- A machine's hood is raised by hand at its front. This piece is the hold for the fingers, along the lower edge of the hood's face.
- The face is a flat sheet that leans back 37° from upright. In its plane, u = 0 is the middle and v runs up the slope.
- Lower edge of the face: straight across the middle to (305, −26), then (409, 45), then the corner at (750, 0); the left half mirrors this.
- The piece lies against the back of the face, and must not show beyond u ±750.
- A hand lifts with 50 N, at any point along the edge.
- Yearly need: 400.

Fingers need an edge to pull on that isn't the painted face itself. A strip behind the face follows its lower edge and stands out 28 mm below it. Another 16 mm lies behind the face, as a land for bonding, so no screw shows in front.

It is a flat 2 mm aluminium blank, laser-cut. Of 50 N lifted upward, 30 N acts square to the leaning strip. Over a hand's width of 100 mm and an arm of 28 mm that bends it with 13 MPa, far below what the sheet stands.

The full depth runs to u ±655. Beyond that the strip tapers, and it ends at u ±744, inside the hood's corners.

Square edges, as the laser leaves them, can cut a bare hand that lifts with 50 N. So the blank is deburred, and its edges are rounded to 0.5 mm all round, front and back, before the strip is bonded on. Its corners are rounded to 1.5 mm, so that the ends have no sharp point either. The rounding takes 0.5 mm off the land, and leaves 15.5 mm of it flat for the bond.

The model, in build123d:

```python
"""Hood trim."""

import math
from functools import cache
from build123d import *

ROOF = [(750, -112), (695, -40), (286, 28), (207, -46)]  # right half of its section
BROW = [(750, -112), (409, -76), (305, -133)]  # and of the lower edge of its face
FACE_LEAN = 37
TRIM_W = 28
TRIM_T = 2
EDGE_R, CORNER_R = 0.5, 1.5  # bare fingers pull on the edges
Z = Vector(0, 0, 1)
PLAN = (Plane.XY, Z)


def outline(*points):
    """A polygon through (u, v); a third number rounds that corner."""
    with BuildSketch() as sketch:
        Polygon(*[p[:2] for p in points], align=None)
        for u, v, radius in (p for p in points if len(p) > 2 and p[2]):
            fillet(sketch.vertices().sort_by_distance((u, v))[0], radius)
    return sketch.sketch


def both_ways(*half):
    """The corners of a shape that is symmetric about u = 0, from those of its right half."""
    return [*half, *[(-p[0], *p[1:]) for p in reversed(half) if p[0]]]


def pad(view, sketch, start, end, mode=Mode.ADD):
    """Extrudes a sketch between two stations on the view's axis."""
    plane, axis = view
    extrude(Pos(axis * min(start, end)) * (plane * sketch), amount=abs(end - start), dir=axis, mode=mode)


def on_face(x, z):
    return x, (z - ROOF[0][1]) / math.cos(math.radians(FACE_LEAN))


@cache
def make_hood_trim():
    """The black grip under the face."""
    edge = [on_face(*p) for p in BROW]
    (x0, v0), (x1, v1) = edge[:2]
    below = [(x0 - 95, v0 + 95 * (v1 - v0) / (x0 - x1) - TRIM_W), *[(x, v - TRIM_W) for x, v in edge[1:]]]
    with BuildPart() as trim:
        pad(PLAN, outline(*both_ways(*below[::-1], (x0 - 6, v0 - 4), (x0 - 6, v0 - 1), (x0 - 25, v0 + 16), *[(x, v + 16) for x, v in edge[1:]])), -TRIM_T, 0)
        fillet(trim.edges().filter_by(Axis.Z), CORNER_R)
        fillet(trim.edges().filter_by(Axis.Z, reverse=True), EDGE_R)  # front and back
    return trim.part


result = make_hood_trim()
```
